- Carries a robot's controls on its column. Datum: column axis, floor underside z = 0, mm.
- Shelf below: M5 at (-54, 16), (-54, 66), (12, 16), (14, 72); M4 at (-34, 16), (-8, 16); 30 mm line ways at (-44, 96), (-8, 44).
- Hood: covers front and top, x = -71 to 53, y = -22 to 120, top underside z = 104; M4 screws at x = 43, y = -7, 49, 105.
- Near wall: 24 mm mains socket at x = -26, z = 81; power supply, fuse, earth stud.
- Far wall: 84 x 92 board inside, centred x = 6, z = 53; air regulator and dump valve outside, 0.45 kg.
- Rear wall: valve manifold, 0.7 kg, M4 at y = -6 and 72, z = 32 and 74; outlets between.
- Oil mist, 230 V inside. 300 a year.

Every wall carries something, and the parts inside are reached from the front and top, so the body is a tray with those two sides open. It is laser cut from one 2 mm S235 blank and bent. Steel sheet holds the valves and regulator, and gives the earth stud a conducting wall. The body is painted, so the inside is masked round the stud's hole, at x = 32, z = 84: the stud must seat on bare metal.

The two side walls fold up from the floor, 142 mm apart outside and 104 mm high. The rear wall stands between them with 0.5 mm gaps, so no corner needs welding. Its foot has 6 mm reliefs where the bends meet.

An 18 mm lip along the top of the rear wall takes clinch nuts for the hood. The lip is bent first, then the sides, then the rear wall. An 87 x 28 mm window lets the manifold's outlets into the box.

CAD program (CadQuery, mm):

```python
"""Box body. On its underside, about the column axis."""

import cadquery as cq

CLEARANCE = {3: 3.4, 4: 4.5, 5: 5.5, 6: 6.6, 8: 9, 10: 11}  # ISO 273 medium
POST_TOP = 650
TOP_THICK = 12
SHEET = 2
SHELF_THICK = 2
SHELF_Z = POST_TOP + TOP_THICK
BOX_X, BOX_Y, BOX_Z, BOX_TOP, BOX_LIP = (-71, 53), (-22, 120), SHELF_Z + SHELF_THICK, 770, 18
BOX_SCREWS = [(-54, 16), (-54, 66), (12, 16), (14, 72)]
MAINS_SCREWS = [(-34, 16), (-8, 16)]
WALL_GAP = 0.5
HOOD_SCREWS = [(BOX_X[1] - 10, y) for y in (BOX_Y[0] + 15, sum(BOX_Y) / 2, BOX_Y[1] - 15)]
FLOOR_WAYS, WAY_D = [(-44, 96), (-8, 44)], 30  # lines to the duct and to the column
SOCKET_AT = (-26, 745)
SOCKET_SPAN = 28
SOCKET_HOLE = 24
SMALL_WAY_D = 6
SUPPLY_AT = (-24, 697)
SUPPLY_SPAN = 55
EARTH_AT = (32, 748)
FUSE_AT = (12, 742)
VALVE_Y = [-6 + 19 * i for i in range(5)]
VALVE_Z = 717
MANIFOLD_SCREWS = [(y, VALVE_Z + z) for y in (-6, 72) for z in (-21, 21)]
LEAD_WAY, LEAD_WAY_D = (90, 679), 14  # valve leads through the rear wall
BOARD_AT = (6, 717)
BOARD_SIZE = (84, 92)
BOARD_EDGE = 4
BOARD_HOLES = [(sx * (BOARD_SIZE[0] / 2 - BOARD_EDGE), sy * (BOARD_SIZE[1] / 2 - BOARD_EDGE)) for sx in (-1, 1) for sy in (-1, 1)]
REGULATOR_AT, REGULATOR_SPAN, PRESSURE_LEAD = (-24, VALVE_Z), 26, (-58, 756)
DUMP_X = 11
DUMP_SPAN = 18


def folded(points, thick, plane, depth):
    """Sheet whose outer face follows the points, turning left at each bend, with an inside radius of one thickness."""
    path = [cq.Vector(*point) for point in points]
    inward = [cq.Vector(a.y - b.y, b.x - a.x).normalized() * thick for a, b in zip(path, path[1:])]
    inner = [path[0] + inward[0], *(p + a + b for p, a, b in zip(path[1:], inward, inward[1:])), path[-1] + inward[-1]]
    section = cq.Sketch().polygon([*path, *inner[::-1], path[0]])
    for radius, bends in ((thick, inner[1:-1]), (2 * thick, path[1:-1])):
        section = (
            section.vertices()
            .filter(lambda v: any((v.Center() - bend).Length < 1e-3 for bend in bends))
            .fillet(radius)
            .reset()
        )
    return plane.placeSketch(section).extrude(depth)


PANEL_X = BOX_X[0] + SHEET
BOX_HIGH = BOX_TOP - SHEET - BOX_Z
BOX_FRONT, RELIEF_DEEP = PANEL_X + 0.5, 3 * SHEET
REAR_WALL_Y = (BOX_Y[0] + SHEET + WALL_GAP, BOX_Y[1] - SHEET - WALL_GAP)
SOCKET_SCREWS = [(SOCKET_AT[0] + i * SOCKET_SPAN / 2, SOCKET_AT[1] + j * SOCKET_SPAN / 2) for i in (-1, 1) for j in (-1, 1)]
SUPPLY_SCREWS = [(SUPPLY_AT[0] + i * SUPPLY_SPAN / 2, SUPPLY_AT[1]) for i in (-1, 1)]
STANDOFFS = [(BOARD_AT[0] + x, BOARD_AT[1] + z) for x, z in BOARD_HOLES]
REGULATOR_SCREWS = [(x + i * span / 2, REGULATOR_AT[1]) for x, span in ((REGULATOR_AT[0], REGULATOR_SPAN), (DUMP_X, DUMP_SPAN)) for i in (-1, 1)]
NUT_HOLE, STANDOFF_HOLE = 5.4, 4.2  # clinch nut M4, clinch standoff M3

(y0, y1), x1 = BOX_Y, BOX_X[1]
box = folded(
    [(y0, BOX_HIGH), (y0, 0), (y1, 0), (y1, BOX_HIGH)],
    SHEET,
    cq.Workplane("YZ", origin=(BOX_FRONT, 0, 0)),
    x1 - BOX_FRONT,
)
# clear of the hood's bend
box = box.cut(
    cq.Workplane("XY", origin=(BOX_FRONT, y0, BOX_HIGH - SHEET)).box(SHEET, y1 - y0, SHEET, centered=False)
)
box = box.cut(
    cq.Workplane("XY", origin=(x1 - RELIEF_DEEP, y0 + 2 * SHEET + 1, 0))
    .box(RELIEF_DEEP, y1 - y0 - 4 * SHEET - 2, SHEET, centered=False)
)
box = box.union(
    folded(
        [(x1 - RELIEF_DEEP, 0), (x1, 0), (x1, RELIEF_DEEP)],
        SHEET,
        cq.Workplane("XZ", origin=(0, y1 - RELIEF_DEEP - 1, 0)),
        y1 - y0 - 2 * RELIEF_DEEP - 2,
    )
)
box = box.union(
    folded(
        [(x1, RELIEF_DEEP), (x1, BOX_HIGH), (x1 - BOX_LIP, BOX_HIGH)],
        SHEET,
        cq.Workplane("XZ", origin=(0, REAR_WALL_Y[1], 0)),
        REAR_WALL_Y[1] - REAR_WALL_Y[0],
    )
)

for d, places in ((CLEARANCE[5], BOX_SCREWS), (CLEARANCE[4], MAINS_SCREWS), (WAY_D, FLOOR_WAYS)):
    box = box.cut(cq.Workplane("XY").pushPoints(places).circle(d / 2).extrude(SHEET))
box = box.cut(
    cq.Workplane("XY", origin=(0, 0, BOX_HIGH)).pushPoints(HOOD_SCREWS).circle(NUT_HOLE / 2).extrude(-SHEET)
)
for d, places in ((SOCKET_HOLE, [SOCKET_AT]), (CLEARANCE[3], [*SOCKET_SCREWS, *SUPPLY_SCREWS, FUSE_AT]), (CLEARANCE[4], [EARTH_AT])):
    box = box.cut(cq.Workplane("XZ", origin=(0, y0, -BOX_Z)).pushPoints(places).circle(d / 2).extrude(-SHEET))
for d, places in ((STANDOFF_HOLE, STANDOFFS), (CLEARANCE[4], REGULATOR_SCREWS), (SMALL_WAY_D, [PRESSURE_LEAD])):
    box = box.cut(cq.Workplane("XZ", origin=(0, y1, -BOX_Z)).pushPoints(places).circle(d / 2).extrude(SHEET))
for d, places in ((CLEARANCE[4], MANIFOLD_SCREWS), (LEAD_WAY_D, [LEAD_WAY])):
    box = box.cut(cq.Workplane("YZ", origin=(x1, 0, -BOX_Z)).pushPoints(places).circle(d / 2).extrude(-SHEET))

# window for the manifold's outlets
box = box.cut(
    cq.Workplane("YZ", origin=(x1, VALVE_Y[2], VALVE_Z - BOX_Z))
    .rect(VALVE_Y[-1] - VALVE_Y[0] + 11, 28)
    .extrude(-SHEET)
    .edges("|X")
    .fillet(3)
)

result = box
```
